Positions are in mm behind the robot's middle and above the floor.

- Job: closes one side end of the rear cross channel of a rider-carrying robot, and holds the foot of a side wall's post.
- Channel: 4 mm steel, from 280 to 470.5 behind, top at 160; front leg down to 120, rear leg to 100.
- Post: 25 mm square, centred 302.5 behind, starting 74 high. Its two M8 bolts come from outside, 87 and 172 high.
- Deck: its underside lies at 190 and wants support.
- Sill: a 1.5 mm sheet round the back of channel and deck. Its inside lies 470.5 behind and 195 high, with a bend of 16.5 mm radius between.
- Bumper guide lug: welded on outside, 348.5 to 360.5 behind, 95 to 119 high.
- Switch bracket: two M4 screws 415.5 behind, 129 and 141 high.
- A castor wheel swings below, from 316 to 440 behind, up to 75 high.
- Load: 200 N sideways on the post at 1,080 high.
- 200 a year, for left and right.

The post's foot sets the thickness. 200 N at 1,080 mm on bolts 85 mm apart puts about 2.1 kN on the lower one, 33 mm below the channel's front leg. Counting only a strip as wide as the plate is at that bolt, 50 mm, 8 mm plate sees 132 MPa; 6 mm would see 235 MPa, its yield. So I take 8 mm S235, which also gives the M8 bolts a full diameter of thread without nuts behind the plate.

The outline follows the neighbours. The top edge lies at 190 under the deck. The lower edge runs at 92, which is 17 mm above the castor wheel, and drops to 72 only at the post, ahead of the wheel's circle. The rear edge stops 2.5 mm short of the channel's face, leaving a ledge for the weld. The top rear corner is cut off to clear the sill's bend.

It is laser cut, drilled and tapped, then welded and powder coated with the base. All holes go right through, so one piece serves left and right.

CAD program (CadQuery, mm):

```python
"""Rear end plate. Closes a beam; takes a post and a bumper switch's carrier. The front one, which isn't built here, ends in a tongue under the bumper.

x runs forward from the robot's middle, so positions behind it are negative; y runs up from the floor, and z through the plate's thickness.
"""

import cadquery as cq

BUMPER_D = 18
BUMPERS = {"Rear": (-1, -387, -492, 107), "Front": (1, 297, 412, 176)}
GUIDE_L = 50
BUMPER_TRAVEL = 6
CONE_LAND = 3
SLIDER = (33, GUIDE_L - BUMPER_TRAVEL - CONE_LAND, 22)
REST_GAP = 0.2
REST_TIP = 6
REST_Z, NOSE_REST_Z = (z - BUMPER_D / 2 - REST_GAP for *_, z in BUMPERS.values())
NOSE_REST_Y = BUMPERS["Front"][2] + BUMPER_D / 4  # the front bumper slides on a rest in the middle and on a tongue of each front end plate
SWITCH_PRESSED = 8
CARRIER_SLOTS = (22, 34)
PLATE_T = 8
END_PLATES = {"Rear": [(-468, 92, 4), (-333, 92, 8), (-316, 72, 4), (-278, 72, 4), (-278, 190, 2), (-455, 190, 6), (-468, 175, 6)],
              "Front": [(173, 72, 4), (217, 72, 4), (238, 100, 8), (327, 100, 4), (342, 130, 15), (NOSE_REST_Y, NOSE_REST_Z - REST_TIP, 3), (NOSE_REST_Y, NOSE_REST_Z, 1),
                        (365, NOSE_REST_Z, 10), (338, 194, 6), (238, 194, 4), (226, 190, 4), (173, 190, 2)]}
POST_Y = {"Rear": -302.5, "Front": 197.5}
POST_BOLTS_Z = (87, 172)


def switch_y(end):
    way, stub_y, *_ = BUMPERS[end]
    return stub_y + way * (SLIDER[1] / 2 + SWITCH_PRESSED)


def carrier_holes(end):
    way, *_, z = BUMPERS[end]
    return [(switch_y(end), z - way * slot) for slot in CARRIER_SLOTS]


end = "Rear"

plate = (
    cq.Workplane("XY")
    .polyline([(u, v) for u, v, _ in END_PLATES[end]])
    .close()
    .pushPoints([(POST_Y[end], z) for z in POST_BOLTS_Z])
    .circle(8 / 2)
    .pushPoints(carrier_holes(end))
    .circle(4 / 2)
    .extrude(PLATE_T)
)
for u, v, radius in END_PLATES[end]:
    plate = plate.edges(cq.selectors.NearestToPointSelector((u, v, PLATE_T / 2))).fillet(radius)

result = plate
```
